- Holds the worm drive that swings a robot hand's thumb through 90° across the palm.
- Datum: middle of the thumb's swing pin, which lies along y; x toward the palm's front, z along the worm.
- Pin: 2.5 × 16 mm.
- On it turn a worm wheel, 14.4 mm pitch diameter, and the thumb's arm, which swings from +z to +x. Together they fill y = −1.9 to 5.5.
- Worm: 8.2 mm over its thread, 10 mm long, with its axis at x = −10.75, y = 0.6. Gearmotor 10 × 36 mm with its face at z = −9. Bronze sleeve 8.5 × 4 mm on that face; bush 5 × 3 mm from z = 5.1. All go in from the motor's end.
- Palm shell: recess 17.2 mm wide, from x = −17 to −3.5 and open to the front beyond z = −9, and two posts for 2.2 mm screws at y = ±12, z = −18, with their faces at x = −8.
- Load: the wheel slips at 1.5 N m.
- Two a year.

At 1.5 N m the wheel pushes the worm along its axis with 1.5 / 0.0072 = 208 N. The mesh is only as good as the distance between pin and worm, so one piece holds both.

I sinter it in PA12 and ream the precise holes afterwards in one jig: 10.06 mm for the motor, 8.56 for the sleeve, 5.06 for the bush, and the pin's hole. The bores get smaller from the motor's end, so all are reached from one side and lie in line. The 0.06 mm is for glue.

The wheel runs in a gap between two cheeks, 6.4 and 2.8 mm thick, and the pin is held in both. The front and the far end stay open for the arm's swing.

The body is 17 mm wide and fits the recess with 0.1 mm a side. Two ears, 3 mm thick, reach out to the posts.

The model, in CadQuery:

```python
"""Swing frame."""

import cadquery as cq

PRESS = 0.03
BOND = 0.06
FINGER_X, FINGER_WIDTH = 4.5, 17
HAND_MOTOR, THRUST_SLEEVE, TIP_BUSH = (10, 36), (2.04, 8.5, 4), (2.04, 5, 3)  # a worm runs between the sleeve and the bush
WORM_MODULE, WORM_TEETH, WORM_WIDTH = 0.6, 24, 5
WORM_D, WORM_LENGTH, WORM_Y, WORM_PLAY = 7, 10, 0.6, 0.1  # 8.2 over its thread
PALM_SPLIT = 1

FRAME = ((-17, PALM_SPLIT - FINGER_X), (-FINGER_WIDTH / 2, FINGER_WIDTH / 2), (-28, -7.5))
EAR_X, EAR_T, EAR_Y, EAR_Z, EAR_WIDTH = -11, 3, 12, -18, 7
WHEEL_PITCH = WORM_MODULE * WORM_TEETH
WORM_LINE = (-(WHEEL_PITCH + WORM_D + WORM_PLAY) / 2, WORM_Y)
GEARHEAD_FACE = THRUST_SLEEVE[2] + WORM_LENGTH / 2  # from the wheel's axis
LUG = 5.7
WHEEL_LANE = (WORM_Y - WORM_WIDTH / 2, WORM_Y + WORM_WIDTH / 2)
BUSH_FACE = THRUST_SLEEVE[2] + WORM_LENGTH + WORM_PLAY  # from the gearhead's face
WORM_END = BUSH_FACE + TIP_BUSH[2] + 2 - GEARHEAD_FACE  # from the wheel's axis to the end of the housing
WORM_SEATS = ((HAND_MOTOR[0] + BOND, 0), (THRUST_SLEEVE[1] + BOND, BUSH_FACE + 0.3), (TIP_BUSH[1] + BOND, BUSH_FACE + TIP_BUSH[2]))


def worm_room(body):
    """The seats along the worm, which goes in through the sleeve's, and the room for the wheel and its hub between two cheeks."""
    near, tips = WHEEL_LANE[0] - 0.2, WHEEL_PITCH / 2 + WORM_MODULE + 0.4
    foot = FRAME[2][0]
    for d, floor in (*WORM_SEATS, (2.4, GEARHEAD_FACE + WORM_END + 1)):
        top = floor - GEARHEAD_FACE
        body = body.cut(cq.Workplane("XY", origin=(*WORM_LINE, top)).circle(d / 2).extrude(foot - top))

    # the drill's point
    point = cq.Vector(*WORM_LINE, WORM_SEATS[-1][1] - GEARHEAD_FACE)
    body = body.cut(cq.Workplane(obj=cq.Solid.makeCone(TIP_BUSH[1] / 2 - 0.1, 1, 0.85, pnt=point)))

    wheel = (
        cq.Workplane("XZ", origin=(0, near, 0))
        .polyline([(12, -tips), (-3.4, -tips), (-5.8, -5.8), (-7, -5.8), (-7, 15), (12, 15)])
        .close()
        .extrude(near - LUG)
    )
    worm = cq.Workplane("XY", origin=(WORM_LINE[0], near, -5.8)).box(
        -WORM_LINE[0],
        WHEEL_LANE[1] + 0.2 - near,
        WORM_SEATS[1][1] - GEARHEAD_FACE + 5.8,
        centered=False,
    )
    pin = cq.Workplane("XZ").circle((2.5 - PRESS) / 2).extrude(12, both=True)
    return body.cut(wheel).cut(worm).cut(pin)


# The housing of the worm drive
(back, front), (_, half), (foot, neck) = FRAME
housing = (
    cq.Workplane("XZ")
    .polyline([(back, foot), (front, foot), (front, neck), (5, -3), (5, 4), (-4, WORM_END), (back, WORM_END)])
    .close()
    .extrude(half, both=True)
    .edges("|Y")
    .fillet(0.8)
)

ear_plane = cq.Workplane("YZ", origin=(EAR_X, 0, EAR_Z))
ears = ear_plane.slot2D(2 * EAR_Y + EAR_WIDTH, EAR_WIDTH).extrude(EAR_T)
swing_screws = ear_plane.pushPoints([(-EAR_Y, 0), (EAR_Y, 0)]).circle(2.5 / 2).extrude(EAR_T)

result = worm_room(housing.union(ears)).cut(swing_screws)
```
